- Fixed axle for a track roller that carries a sliding deck.
- Roller: bore 17 mm, 21 mm wide, with its own bearing inside.
- Two ribs, each 12 mm thick, stand 22 mm apart. The axle lies in open notches in them, 17.3 mm wide.
- A window in the plate above is 38 mm long in the axle's direction, centred on the roller. Its ends are all that limits endwise movement.
- Worst load: 8.8 kN downwards.
- The axle is dropped in by hand with the roller on it, and should come out the same way.
- 240 a year, in oily dust.

Since gravity and the load hold the axle down, it can be a plain pin without grooves or threads. It is turned from C45 bar to 16.96 mm, which slides into the roller's 17 mm bore by hand.

At 37 mm long it has 1 mm of end play in the window. It still reaches at least 7 mm into each rib wherever it lies.

The ribs support it about 14.75 mm each side of the middle. With the load spread over the roller's width, the moment is 4.4 kN x 9.5 mm = 42 N m, or 87 MPa. Unhardened C45 is enough, because the roller turns on its own bearing and not on the pin.

Chamfers of 1 mm help it into the roller. Blackening with a film of oil slows rust and adds almost nothing to the diameter.

The part in CadQuery (millimetres):

```python
"""Deck roller axle."""

import cadquery as cq

YOKE_BORE = 17
YOKE_AXLE_L = 37
SLIP = 0.04
edge = 1

result = (
    cq.Workplane("XY")
    .circle((YOKE_BORE - SLIP) / 2)
    .extrude(YOKE_AXLE_L)
    .faces("<Z or >Z")
    .edges()
    .chamfer(edge)
)
```
